The last gear of a robot vacuum's wheel drive turns the wheel's axle. Each robot has two, so 600,000 are needed a year. Heights are in millimetres from the outer face of the gear case's floor, which is 1.5 thick, along the axle.

- Driven by an acetal pinion, module 0.8, 13 teeth, profile shift +0.3, at 21.2 centre distance, from z 7.4 to 11.8. Reduction about 3:1.
- On the pinion's axis sits a larger wheel, 15.4 in radius, from z 4.7 to 7.4.
- Axle end: steel, knurled, 5.0 in diameter from z 3.8 to 11.2. Below z 3.8 it widens in a cone.
- A bush's flange ends at z 3.5 and must not be rubbed.
- The case allows radius 17 and ends at z 12.1.
- 81 rpm, 0.5 N m at peak, greased for life, quiet.

Forty teeth on 13 give 3.08:1, and with a shift of -0.3 they fit the 21.2 mm centres. The pinion is acetal, so I mould this gear in nylon. Unlike plastics wear each other less.

At 0.5 N m the teeth carry 500 / 16 = 31 N. With a 3.7 mm face and a form factor of 0.35 that is about 30 MPa, fair for a short peak.

The awkward neighbour is the large wheel on the pinion's axis, which comes within 5.8 mm of the axle's centre. The teeth therefore start at z 8.1, above it, and only a slim hub of 9.8 mm diameter passes beside it, 0.9 mm clear. The hub reaches down to z 3.8, where the axle's cone stops it 0.3 mm short of the bush. That gives the press fit its length: the bore is 4.92 mm on a 5.0 mm axle, whose knurl bites in and carries the torque.

Between hub and rim the gear is cut back to a 2 mm web, so it cools evenly and stays round.

CAD program (FreeCAD, mm):

```python
"""Output gear."""

import FreeCAD as App
import Part
from FreeCAD import Vector
from math import acos, cos, degrees, pi, radians, sin, tan

DRAFT = 0.55
OUTPUT_WHEEL = (0.8, 40, -0.3)
BACKLASH = 0.12  # times the module, off each gear
CASE_DEPTH = 13.6
PLANE_C = (8.1, 11.8)
AXLE_STEP = 3.8


def polar(r, angle, z=0):
    return Vector(r * cos(radians(angle)), r * sin(radians(angle)), z)


def teeth(module, count, shift, z):
    """Involute teeth at 20 degrees; the first points along +x."""
    pressure, pitch_r = radians(20), module * count / 2
    base, tip, root = pitch_r * cos(pressure), pitch_r + module * (1 + shift), pitch_r - module * (1.25 - shift)
    involute = lambda a: tan(a) - a
    half = lambda r: degrees((pi / 2 + 2 * shift * tan(pressure) - BACKLASH) / count + involute(pressure) - involute(acos(min(base / r, 1))))
    mid, edges = (max(base, root) + tip) / 2, []
    for k in range(count):
        a = 360 * k / count
        flank = lambda r, side: polar(r, a + side * half(r), z)
        following = polar(root, 360 * ((k + 1) % count) / count - half(root), z)
        edges += [
            Part.Arc(flank(root, -1), flank(mid, -1), flank(tip, -1)).toShape(),
            Part.LineSegment(flank(tip, -1), flank(tip, 1)).toShape(),
            Part.Arc(flank(tip, 1), flank(mid, 1), flank(root, 1)).toShape(),
            Part.LineSegment(flank(root, 1), following).toShape(),
        ]
    return Part.Face(Part.Wire(edges))


def drafted_disc(d, a, b, draft=DRAFT):
    """A disc drawn out from level a to level b, narrowing by the draft as it goes."""
    height = abs(b - a)
    return Part.makeCone(d / 2, d / 2 - height * tan(radians(draft)), height, Vector(0, 0, a), Vector(0, 0, b - a))


gear = teeth(*OUTPUT_WHEEL, PLANE_C[0]).extrude(Vector(0, 0, PLANE_C[1] - PLANE_C[0]))
gear = gear.cut(drafted_disc(24, PLANE_C[0], PLANE_C[1] - 2, 2))
gear = gear.fuse(drafted_disc(9.8, PLANE_C[1] - 1, AXLE_STEP)).removeSplitter()
gear = gear.cut(Part.makeCylinder(4.92 / 2, CASE_DEPTH))

result = gear
Part.show(result)
```
